The lower blade of one-handed grass shears stays still while the upper one sweeps over it, and it also joins the cutting head to the handle's flange. With the datum where the swivel axis meets that flange, an 8.3 mm sleeve tail passes through on the axis and a 10.2 mm step on it clamps the blade; a 4.5 mm detent ball and a 3.2 mm stop peg both lie 9.5 mm out, the ball 22.5° down on the right and the peg 67.5° up from the left, and the blade must stop on it 90° each way. A plastic block, 23.8 mm wide inside, covers this joint. The shearing plane is 13.2 mm below the axis, with an M6 pivot stud 30 mm ahead and 15 mm left, a stop pin with a 3.5 mm tail 45.8 mm ahead and 1.4 mm right, and an upper blade reaching 186 mm ahead; the head takes 340 N of rearward push, the edge needs at least 46 HRC in wet grass, and 100,000 are made a year.

Stainless 420 gives both the hardness and the rust resistance. The blade is stamped from 1.9 mm strip, hardened to 52 HRC and then ground, so heat cannot spoil the shearing face.

Blade and joint are one piece. The rear end bends up into a heel with a 2.9 mm inside radius, one and a half times the thickness. The heel has an 8.45 mm hole for the sleeve tail, a notch for the ball, and two shoulders that meet the peg at the ends of the swivel.

The rearward push passes about 9 mm above the blade at the bend: 340 × 9 / (23.4 × 1.9² / 6) = 217 MPa, low for hardened steel.

The blade reaches 188 mm ahead, 2 mm past the upper one. Its left edge is a 600 mm arc with a 30° bevel underneath, so the top stays flat for shearing. Grinding takes 0.1 mm off that top, from 9 mm ahead of the flange forward.

CAD program (CadQuery, mm):

```python
"""Fixed blade."""

import cadquery as cq
from math import asin, cos, degrees, hypot, radians, sin, sqrt, tan


def turned(u, v, angle, about=(0, 0)):
    """The point (u, v) of axes that are turned by angle and start at about."""
    c, s = cos(radians(angle)), sin(radians(angle))
    return about[0] + u * c - v * s, about[1] + u * s + v * c


BLADE = 1.9
GROUND = 0.1  # taken off the faces that shear
THIN = BLADE - GROUND
PLAY = 0.2
SWIVEL = 90
SLEEVE_TAIL = 8.3
SWIVEL_HOLE = SLEEVE_TAIL + 0.15
DETENT_R, BALL_AT, PEG_AT = 9.5, 202.5, 67.5  # ball and stop peg, from +x toward +z
BALL = 4.5
PEG_D = 3.2
FIXED_Z = -15  # underside of the fixed blade
SHEAR_Z = FIXED_Z + THIN  # its top where it is ground
PIVOT = (15, -30)
BEVEL, GROUND_FROM = 30, -9
STOP_AT = (-1.4, -45.8)
STOP_TAIL = 3.5
HEEL_HALF, HEEL_TOP, HEEL_BEND = 11.7, 7.6, 2.9  # upturned inside the block
HEEL_ROOT = HEEL_BEND + BLADE
FIXED_EDGE = (16, -106, 600, -54)  # crown x, crown y, radius, y at which the bevel starts; it lies underneath
FIXED_OUTLINE = [(-HEEL_HALF, -HEEL_ROOT, 0), (-HEEL_HALF, -8, 20), (-3.5, -130, 900), (5.5, -188, 3), (10.5, -188, 1.5), (19.2, -121, 600),
                 (13.7, -52, 3), (23.5, -39, 10), (23.5, -11, 6), (HEEL_HALF, -10, 3), (HEEL_HALF, -HEEL_ROOT, 0)]
BOLT = 6


def outline(plane, corners):
    """The closed wire through a list of corners (x, y, radius); the first and the last corner are sharp."""
    wire = plane.moveTo(*corners[0][:2])
    for before, (x, y, radius), after in zip(corners, corners[1:], corners[2:]):
        corner = cq.Vector(x, y)
        back = (cq.Vector(*before[:2]) - corner).normalized()
        on = (cq.Vector(*after[:2]) - corner).normalized()
        half = back.getAngle(on) / 2
        start = corner + back * (radius / tan(half))
        middle = corner + (back + on).normalized() * (radius / sin(half) - radius)
        end = corner + on * (radius / tan(half))
        wire = wire.lineTo(start.x, start.y).threePointArc((middle.x, middle.y), (end.x, end.y))
    return wire.lineTo(*corners[-1][:2]).close()


def bevel(edge, z):
    """What grinding takes off the underside of an edge that faces +x: a cone about the centre of the edge's arc."""
    x, y, radius, start = edge
    width, first = BLADE / tan(radians(BEVEL)), degrees(asin((start - y) / radius))
    return (
        cq.Workplane("XZ")
        .polyline([(radius - 2 * width, -2 * BLADE), (radius + width, BLADE), (radius + width, -2 * BLADE)])
        .close()
        .revolve(14, (0, 0), (0, 1))
        .rotate((0, 0, 0), (0, 0, 1), first - 14)
        .translate((x - radius, y, z))
    )


def heel():
    """The fixed blade's upturned heel in (x, z): two shoulders for the stop peg, and a notch for the ball."""
    tilt = PEG_AT - SWIVEL
    reach = sqrt(HEEL_TOP**2 - (PEG_D / 2) ** 2)
    left, right = [(x, (x * sin(radians(tilt)) - PEG_D / 2) / cos(radians(tilt))) for x in (-HEEL_HALF, HEEL_HALF)]
    body = (
        cq.Workplane("XZ")
        .moveTo(-HEEL_HALF, FIXED_Z + HEEL_ROOT)
        .lineTo(HEEL_HALF, FIXED_Z + HEEL_ROOT)
        .lineTo(*right)
        .lineTo(*turned(reach, -PEG_D / 2, tilt))
        .threePointArc(turned(0, HEEL_TOP, tilt), turned(-reach, -PEG_D / 2, tilt))
        .lineTo(*left)
        .close()
        .extrude(BLADE)
    )
    notch = (
        cq.Workplane("XZ", origin=(0, 1, 0))
        .center(*turned(DETENT_R + BALL, 0, BALL_AT))
        .slot2D(3 * BALL + PLAY, BALL + PLAY, BALL_AT)
        .extrude(BLADE + 2)
    )

    def rounded(edge):
        """The shoulders' ends and the notch's mouth."""
        c = edge.Center()
        return c.z > FIXED_Z + HEEL_ROOT + 1 and (abs(c.x) > HEEL_HALF - 0.1 or hypot(c.x, c.z) < HEEL_TOP + 0.1)

    body = body.cut(notch).edges("|Y").filter(rounded).fillet(1)
    hole = cq.Workplane("XZ", origin=(0, 1, 0)).circle(SWIVEL_HOLE / 2).extrude(BLADE + 2)
    return body.cut(hole)


def elbow():
    """A right-angled bend between the blade and its heel."""
    s = sin(radians(45))
    return (
        cq.Workplane("YZ", origin=(-HEEL_HALF, -HEEL_ROOT, FIXED_Z + HEEL_ROOT))
        .moveTo(0, -HEEL_ROOT)
        .threePointArc((HEEL_ROOT * s, -HEEL_ROOT * s), (HEEL_ROOT, 0))
        .lineTo(HEEL_BEND, 0)
        .threePointArc((HEEL_BEND * s, -HEEL_BEND * s), (0, -HEEL_BEND))
        .close()
        .extrude(2 * HEEL_HALF)
    )


blade = (
    outline(cq.Workplane("XY", origin=(0, 0, FIXED_Z)), FIXED_OUTLINE)
    .moveTo(*PIVOT)
    .circle(BOLT / 2 + 0.05)
    .moveTo(*STOP_AT)
    .circle(STOP_TAIL / 2 + 0.05)
    .extrude(BLADE)
)
blade = blade.union(elbow()).union(heel())
ground = cq.Workplane("XY").box(60, 200, BLADE, centered=(True, False, False)).translate((0, GROUND_FROM - 200, SHEAR_Z))
blade = blade.cut(ground).cut(bevel(FIXED_EDGE, SHEAR_Z))

result = blade
```
